The thumb pushes on this piece to swing a flat catch, and its other end locks a pair of pruning shears shut. It is fixed in a 3.1 mm hole in the catch, which is 1.5 mm thick; 0.4 mm behind the catch's back begins a 4 mm thick steel lever with a notch about 5 mm wide, which the piece must enter edgeways and where it must hold 28 N sideways from the opening spring. The thumb gives up to 20 N, perhaps in a wet glove, and the yearly quantity is 200,000.

Button and lock sit at the same spot on opposite sides of the catch, so one riveted pin serves as both.

In front is a button, 5 mm in diameter and 3 mm high, with a rounded rim: tall enough to push from the side and kind to the thumb. Behind is a stud, 4 mm in diameter and 3 mm long. It enters the 5 mm notch with room to spare and reaches 2.6 mm into the lever, past the middle of its thickness. The 28 N is a light load for it.

Between them a 3 mm shank fills the catch's hole, and the two shoulders clamp the strip. The pin is cold headed from C10C, which is soft enough for its tail to be pressed into the stud in a closed die, so the stud comes out to size. It is blackened.

CAD program (CadQuery, mm):

```python
"""Catch pin."""

import cadquery as cq

RIVET_HEAD_R = 0.9
RIVET_D = 3
STUD_D, STUD_H, STUD_R, BUTTON_D, BUTTON_H = 4, 3, 0.4, 5, 3
CATCH_T = 1.5

result = (
    cq.Workplane("XY", origin=(0, 0, -CATCH_T - STUD_H))
    .circle(STUD_D / 2)
    .extrude(STUD_H)
    .faces(">Z")
    .workplane()
    .circle(RIVET_D / 2)
    .extrude(CATCH_T)
    .faces(">Z")
    .workplane()
    .circle(BUTTON_D / 2)
    .extrude(BUTTON_H)
    .faces("<Z")
    .edges()
    .fillet(STUD_R)
    .faces(">Z")
    .edges()
    .fillet(RIVET_HEAD_R)
)
```
